Behind a small robot motor one part must hold the rear bearing, the brake and the drive board, and lead the board's heat into the motor's support. Heights are from the support's end face, angles from its first screw.

- Support: 60 outside, 50 bore, three M2.5 threads on a 55 circle.
- Winding: ends at -2, with a 32 mm opening; the magnets end at -5.
- Bearing 17x26x5: -1.5 to 3.5.
- Brake: 46 across, 11 high, seated at 3.5, three M2.5 screws on a 41 circle, in line with the support's, 0.4 N m.
- Board: underside at 21.5, three M2.5 pillars (60°, 180°, 300°) and two 2 mm dowels (70°, 290°) on a 55 circle. Its encoder reader needs this height true to the bearing.

Motor leads leave at 150° and brake leads at 210°, and need a way out past the board. Stay within 60 mm diameter. Quantity: 2,400 a year.

One piece gives the shortest path for heat and the fewest errors in height. I turn a cup from 6061-T6, so the bearing seat and the rim that carries the board are faced together. The mill then opens the cup with three 38 mm windows.

What remains is a 3.5 mm plate and three posts 18 mm high, 6 mm thick radially. They leave 1 mm round the brake, and their tops take the pillar threads and the board's dowels. The windows let the brake leads out; a 7 mm notch in the plate's edge passes the motor leads.

A 49.98 pilot, 1.5 deep, centres the plate in the support and stays 0.5 clear of the winding. The bearing seat is 26.01. Its lip reaches to -3 on a 30 mm boss, inside the winding's 32 mm opening and 2 mm short of the magnets.

The part in build123d (millimetres):

```python
"""Wrist brake plate. The support's end face lies at z = 70.5, and z runs on toward the board; x points to the support's first screw."""

import math
from dataclasses import dataclass
from types import SimpleNamespace as Sizes
from build123d import *

SEAT = 0.01
EDGE = 0.3
GAP = 0.5
PITCH = {2: 0.4, 2.5: 0.45, 3: 0.5, 4: 0.7, 5: 0.8, 6: 1, 8: 1.25, 16: 1.5}
CLEAR = {2: 2.4, 2.5: 2.9, 3: 3.4, 4: 4.5, 5: 5.5, 6: 6.6, 8: 9}
POINT = 0.3  # a 118 degree point's length over the drill's diameter
BEARINGS = {"6706": (30, 37, 4), "6805": (25, 37, 7), "6803": (17, 26, 5), "6704": (20, 27, 4), "6701": (12, 18, 4), "6801": (12, 21, 5)}
LARGE = Sizes(
    name="Large", d=118, belly=123, rear_d=119, length=130, stub_z=70.5, stub=63, neck=12, cap_h=19.5, cap_r=12,
    wall=4, cap_wall=2.5, neck_d=115, socket_d=106, throat_d=101, rim_m=4, rim_n=10, rim_l=10, slip=0.06,  # walls and coupling
    lip=6, mouth_d=98, mouth_l=8, cord=1.5, ledge_d=86, ledge_t=10,  # cap seat and gear ledge
    seal=(100, 110, 4), skirt_d=92, pocket_d=92, web=7.5, out_m=5, out_n=8, out_pcd=66, out_l=16, pin=4,  # output flange
    gear=25, spline_d=85, spline_t=10, spline_boss=67, spline_pcd=75, spline_m=4, spline_n=12, spline_screw=20, head_room=7.5,  # the gear's rigid ring
    gear_l=46, cup_d=63.4, cup_hub=40, cam_t=10, cam_web=5, keepers=(16, 30),  # its cup and cam; screws from bearing to spacer and to support
    gear_d=107, race_d=78, roller_d=86, roller_z=11, roller_l=20, gear_m=5, gear_n=8, gear_pcd=96, gear_screw=50,  # crossed rollers for 260 Nm of tilt
    nose_d=32, hub_d=45, hub_t=5, hub_pcd=38, hub_screw=10, rotor_seat=28, snap_d=24.2, tail_d=24, flats=22.5, disc_seat=21,  # rotor shaft
    tube_d=17, tube_bore=13, inner_seal=(17, 23, 3), front="6706", rear="6805", inner="6803",  # hollow shaft and bearings
    nut_m=16, nut_p=0.75, nut_af=19, tube_flats=15,  # seat and nut of the output's encoder disc
    support_d=85, support_t=5, support_end=92.5, plate_z=98, plate_pcd=78, plate_screw=12, m=3, notch=8, window=52,  # support and plate
    stator_d=70, stator_bore=42, stack_z=61.5, stack=25, turns=4,  # motor
    brake_d=64, brake_t=14, brake_pcd=57, brake_screw=20, disc_d=34.5, reader="iC-MU150",  # brake and encoders
    pillar_af=5.5, board_d=96, board_flat=38, pass_y=12, bundle=5.4,  # board and bus
    cap_pcd=105, cap_start=0, cap_screw=16,
    sockets={"J1": (240, 29, 11), "J2": (0, 29, -10), "J3": (120, 38, 0), "J4": (240, 41, -6), "J5": (240, 29, -9)},
    rated=87, peak=204, motor="70x25 48 V 530 W 1.7 Nm", amps=10,  # both torques are the gear's; it bears 133 on average, and the motor gives 136
    brake="2 Nm", strands=2, leads=(80, 60), bows=(40, 34),
    grams=Sizes(outer=330, inner=660, spline=165, cup=55, cam=105, stator=385, rotor=132, brake=250, lining=35, disc=14, out_disc=7, nut=2, screw=1.4),
)
WRIST = Sizes(
    name="Wrist", d=79, belly=81, rear_d=79, length=110, stub_z=62, stub=42, neck=9, cap_h=13, cap_r=7.5,
    wall=3.2, cap_wall=2, neck_d=77, socket_d=70, throat_d=66, rim_m=3, rim_n=8, rim_l=8, slip=0.05,
    lip=4.5, mouth_d=69.5, mouth_l=7, cord=1, ledge_d=61, ledge_t=7,
    seal=(67, 75, 4), skirt_d=62, pocket_d=59, web=5.5, out_m=4, out_n=8, out_pcd=42, out_l=12, pin=3,
    gear=17, spline_d=60, spline_t=8, spline_boss=48, spline_pcd=54, spline_m=3, spline_n=8, spline_screw=16, head_room=5.8,
    gear_l=37, cup_d=44, cup_hub=27, cam_t=8, cam_web=3.5, keepers=(12, 25),
    gear_d=73, race_d=52, roller_d=60, roller_z=9, roller_l=16, gear_m=3, gear_n=8, gear_pcd=67, gear_screw=40,
    nose_d=21, hub_d=32, hub_t=5, hub_pcd=26, hub_screw=8, rotor_seat=18.5, snap_d=16.4, tail_d=16.5, flats=15.5, disc_seat=15,
    tube_d=12, tube_bore=9, inner_seal=(12, 16, 3), front="6704", rear="6803", inner="6701",
    nut_m=11, nut_p=0.5, nut_af=14, tube_flats=10.4,
    support_d=60, support_t=4, support_end=70.5, plate_z=74, plate_pcd=55, plate_screw=8, m=2.5, notch=7, window=38,
    stator_d=50, stator_bore=30, stack_z=51.5, stack=14, turns=3,
    brake_d=46, brake_t=11, brake_pcd=41, brake_screw=16, disc_d=30, reader="iC-MU",
    pillar_af=4, board_d=68, board_flat=28, pass_y=7, bundle=4.5, cap_pcd=55, cap_start=60, cap_screw=8,
    sockets={"J1": (240, 22.5, 8), "J2": (0, 21.5, -8), "J3": (120, 27, -1), "J4": (240, 20, -5), "J5": (0, 22, 15.5)},
    rated=31, peak=70, motor="50x14 48 V 140 W 0.45 Nm", amps=2.7,  # both torques are the gear's
    brake="0.4 Nm", strands=1, leads=(70, 50), bows=(34, 27),
    grams=Sizes(outer=142, inner=230, spline=70, cup=22, cam=48, stator=115, rotor=42, brake=100, lining=12, disc=10, out_disc=6, nut=1, screw=0.6),
)
BOARD_T = 1.6
BOARD_PIN = 2
READ_GAP = 1.5
DISC_H = 5
DISC_HUB, DISC_NUT = 2.5, 2  # the output's disc lies between a shoulder and a nut
COLLAR_L = 3.6
PILLAR_H = 8
PILLAR_STUD = 6
MOTOR_LEADS = 150
PILLAR_START = 60
BRAKE_START = 0
BOARD_PINS = (70, 290)
for j in (LARGE, WRIST):
    j.reach = j.stub + j.neck + GAP  # from this axis to the next module's output face
    j.spigot = j.neck + GAP
    j.spigot_d = j.socket_d - j.slip
    j.journal_d = j.tube_d - SEAT  # g5: the hollow shaft slides in its bearing
    j.key_z = j.neck - j.pin
    j.pin_angle = 180 / j.gear_n  # the housing's dowel stands between two gear screws, the spacer's opposite
    j.band_bore = j.neck_d - (1.2 if j is LARGE else 0.8)  # stretched on
    j.ledge_z = j.gear_l + j.support_t
    j.hub_z = j.gear_l - GAP
    j.spline_z = j.hub_z - j.spline_t
    j.nose_z = j.hub_z - BEARINGS[j.inner][2] - 1
    j.land_end = j.hub_z + j.inner_seal[2] + 1
    j.front_z = j.hub_z + j.hub_t + GAP
    j.wave_z = j.front_z + BEARINGS[j.front][2]
    j.rear_z = j.plate_z - BEARINGS[j.rear][2]
    j.tail_z = j.plate_z + COLLAR_L
    j.brake_end = j.plate_z + j.brake_t
    j.disc_z = j.brake_end + DISC_H + GAP
    j.board_z = j.disc_z + READ_GAP
    j.board_top = j.board_z + BOARD_T
    j.tube_step = j.board_top + READ_GAP
    j.tube_top = j.tube_step + DISC_HUB + DISC_NUT + GAP
    j.thread_z = j.tube_step + DISC_HUB - 1.5 * j.nut_p
    j.bridge_z = j.board_top + PILLAR_H
    j.end = j.length + j.lip
    j.lip_d = j.rear_d - 2 * j.cap_wall - 0.5
    j.groove_d = j.rear_d - 2 * j.cap_wall - 1.6 * j.cord - 0.1
    j.groove_z = j.length + j.lip / 2
    j.sill = j.ledge_z + j.ledge_t + 4


def half_section(points, plane=Plane.XZ):
    """Half the section of a round piece, from corners (diameter, z); a third size is a chamfer, or a radius if negative."""
    with BuildSketch(plane) as section:
        with BuildLine():
            Polyline([(p[0] / 2, p[1]) for p in points], close=True)
        make_face()
        for d, z, size in (p for p in points if len(p) == 3):
            corner = section.vertices().sort_by_distance((d / 2, z, 0))[0]
            if size > 0:
                chamfer(corner, size)
            else:
                fillet(corner, -size)
    return section.sketch


def ring_section(bore, d, z0, z1):
    return half_section([(bore, z0), (d, z0), (d, z1), (bore, z1)])


def around(r, angle, z=0):
    return (r * math.cos(math.radians(angle)), r * math.sin(math.radians(angle)), z)


def facing(at, out):
    return Plane(at, z_dir=out).location


def bolt_circle(pcd, count, z, start=0, up=1):
    return [facing(around(pcd / 2, start + 360 * k / count, z), (0, 0, up)) for k in range(count)]


@dataclass
class Holes:
    """Like holes. Each place lies in a mouth, with its z out of the metal."""

    name: str
    places: list
    d: float
    depth: float
    thread: float = 0  # tapped so deep
    sink: float = 0  # countersunk to this diameter
    counter: tuple = ()  # counterbore: diameter, depth
    ream: float = 0  # reamed so deep
    fine: float = 0  # the pitch, where it isn't the usual one

    @property
    def pitch(self):
        return self.fine or PITCH[self.d]

    @property
    def drill(self):
        if self.ream:
            return round(self.d - (0.2 if self.d < 13 else 0.5), 1)
        return round(self.d - (self.pitch if self.thread else 0), 2)

    def cutter(self):
        with BuildPart() as tool:
            revolve(half_section([(0, 0), (self.drill, 0), (self.drill, -self.depth), (0, -self.depth - POINT * self.drill)]), Axis.Z)
            if self.thread or self.ream:
                revolve(ring_section(0, self.d, -(self.thread or self.ream), 0), Axis.Z)
            if self.sink:
                revolve(half_section([(0, 0), (self.sink, 0), (0, -self.sink / 2)]), Axis.Z)
            if self.counter:
                revolve(ring_section(0, self.counter[0], -self.counter[1], 0), Axis.Z)
        return tool.part


def tapped(name, places, m, deep, fine=0):
    return Holes(name, places, m, deep + 3 * (fine or PITCH[m]), thread=deep, fine=fine)


def tapped_through(name, places, m, wall):
    return Holes(name, places, m, wall + 3.8 * PITCH[m], thread=wall + 2.2 * PITCH[m])


def dowelled(name, places, d, deep):
    return Holes(name, places, d, deep + 1, ream=deep)


def drill(*patterns):
    """Takes the holes out of the piece being built."""
    for holes in patterns:
        cutter = holes.cutter()
        with Locations(*holes.places):
            add(cutter, mode=Mode.SUBTRACT)


UP = (Align.CENTER, Align.CENTER, Align.MIN)


def notch_sketch(j, z):
    """The way out for the motor's leads."""
    with BuildSketch(Plane.XY.offset(z)) as notch:
        with PolarLocations(j.stator_d / 2 + 8.5, 1, MOTOR_LEADS):
            SlotOverall(20, j.notch)
    return notch.sketch


def board_pins(j, z):
    return [Pos(around(j.plate_pcd / 2, angle, z)) for angle in BOARD_PINS]


def brake_plate_holes(j):
    thick = j.plate_z - j.support_end
    return [
        Holes("plate screws", bolt_circle(j.plate_pcd, 3, j.support_end, up=-1), CLEAR[j.m], thick + GAP),
        tapped_through("brake threads", bolt_circle(j.brake_pcd, 3, j.support_end - 1.5, BRAKE_START, up=-1), j.m, thick + 1.5),
        tapped("pillar threads", bolt_circle(j.plate_pcd, 3, j.board_z, PILLAR_START), j.m, PILLAR_STUD),
        dowelled("board dowels", board_pins(j, j.board_z), BOARD_PIN, 2 * BOARD_PIN),
    ]


def brake_cup(j):
    seat, pilot_d, pilot_z, room = BEARINGS[j.rear][1] + SEAT, j.stator_d - 0.02, j.support_end - 1.5, j.brake_d + 2
    return half_section([
        (seat - 2.5, j.rear_z - 1.5), (seat + 4, j.rear_z - 1.5), (seat + 4, pilot_z), (pilot_d, pilot_z, EDGE), (pilot_d, j.support_end), (j.support_d, j.support_end, EDGE),
        (j.support_d, j.board_z, EDGE), (room, j.board_z, EDGE), (room, j.plate_z), (seat, j.plate_z, EDGE), (seat, j.rear_z), (seat - 2.5, j.rear_z)])


j = WRIST

with BuildPart() as piece:
    revolve(brake_cup(j), Axis.Z)
    with Locations((0, 0, j.plate_z)), PolarLocations(j.support_d / 2, 3):
        Box(j.support_d, j.window, j.board_z - j.plate_z, align=UP, mode=Mode.SUBTRACT)
    extrude(notch_sketch(j, j.plate_z), -j.stack, mode=Mode.SUBTRACT)
    drill(*brake_plate_holes(j))

result = piece.part
```
